- First bone of a robot's finger, between the driven knuckle and the fingertip.
- Datum: the knuckle's axis; distances run toward the tip.
- The drive's steel tongue, 6 × 6 mm, ends at 19 mm and has a 2 mm cross hole at 14.5 mm. The knuckle's housing has a 7 mm radius.
- The tip turns on a 2 mm pin at 40 mm, parallel to the knuckle's axis. The pin is tight in the tip's fork, whose gap is 6.5 mm and whose rounded end has a 7 mm radius.
- A steel link runs along one side, 7.7 mm from the middle plane.
- The drive stalls at 1.2 N m. When gripping, the tip's pin then pushes with about 125 N along the bone.
- Indoors, dry; handles totes and small parts.
- Eight per robot, 160 a year.

The bone is a block with a socket at one end and a tongue at the other, sintered from PA12 in one piece and left unpainted.

The body is 15 mm wide, so the link passes with 0.2 mm to spare, and 16 mm deep with 5 mm rounded edges for gripping. It runs from 8.2 to 31.8 mm, which keeps 1.2 mm clear of the round housings at both joints.

A 6.24 mm square socket takes 10.8 mm of the drive's tongue. At stall the nylon sees at most 6 × 1,200 / (6 × 10.8²) = 10 N/mm². A 2 mm cross pin stops the bone from sliding off.

The socket's floor lies at 19.5 mm, 0.5 mm beyond the tongue's end. Sintering scatters by about 0.2 mm, and a socket that ended at 19 mm, just where the tongue does, could come out shallow and hold the cross holes out of line. The cross pin, 14 mm long, therefore takes the push along the bone, with 125 / (2 × (14 - 6.24)) = 8 N/mm² on the nylon.

At the far end a 6 mm tongue stands in the fork with 0.25 mm on each side. Its eye is 12 mm across, and the 2.2 mm hole lets the pin turn. The pin presses with 125 / (2 × 6) = 10 N/mm².

The model, in CadQuery:

```python
"""Finger phalanx. The origin lies on the knuckle's axis, which is x. The tip is toward -z, so the brief's distances are negative z here."""

import math
import cadquery as cq

FAR = 400  # past any piece
FINGER_HALF = 7.5
KNUCKLE = 7
TONGUE = 3
SOCKET_PLAY = 0.12
SOCKET_ROOM = 0.5  # between the tongue's end and the socket's floor, for the scatter of sintering
TONGUE_END = -19
TONGUE_PIN = -14.5
PHALANGES = {"Finger": (40, 44, 8), "Thumb": (32, 38, 11)}  # the lengths of both, and half the first one's depth
FINGER_PIN = 2

digit = "Finger"

length, _, depth = PHALANGES[digit]

bottom = KNUCKLE + 1.2 - length
top = -KNUCKLE - 1.2
bone = (
    cq.Workplane("XY", origin=(0, 0, bottom))
    .rect(2 * FINGER_HALF, 2 * depth)
    .extrude(top - bottom)
    .edges("|Z")
    .fillet(5)
)

# The tongue's flanks run from its root to touch the round end.
end_radius = 6
root_half = 4
root_rise = KNUCKLE + 2
angle = math.atan2(root_rise, root_half) - math.acos(end_radius / math.hypot(root_half, root_rise))
touch_y = end_radius * math.cos(angle)
touch_z = end_radius * math.sin(angle) - length
tongue = (
    cq.Workplane("YZ")
    .moveTo(touch_y, touch_z)
    .lineTo(root_half, root_rise - length)
    .lineTo(-root_half, root_rise - length)
    .lineTo(-touch_y, touch_z)
    .threePointArc((0, -length - end_radius), (touch_y, touch_z))
    .close()
    .extrude(TONGUE, both=True)
)

socket_floor = TONGUE_END - SOCKET_ROOM
socket_width = 2 * (TONGUE + SOCKET_PLAY)
socket = (
    cq.Workplane("XY", origin=(0, 0, socket_floor))
    .rect(socket_width, socket_width)
    .extrude(-socket_floor)
)

socket_pin = cq.Workplane("YZ").moveTo(0, TONGUE_PIN).circle(FINGER_PIN / 2).extrude(FAR, both=True)
tongue_pin = cq.Workplane("YZ").moveTo(0, -length).circle((FINGER_PIN + 0.2) / 2).extrude(FAR, both=True)

result = bone.union(tongue).cut(socket).cut(socket_pin).cut(tongue_pin)
```
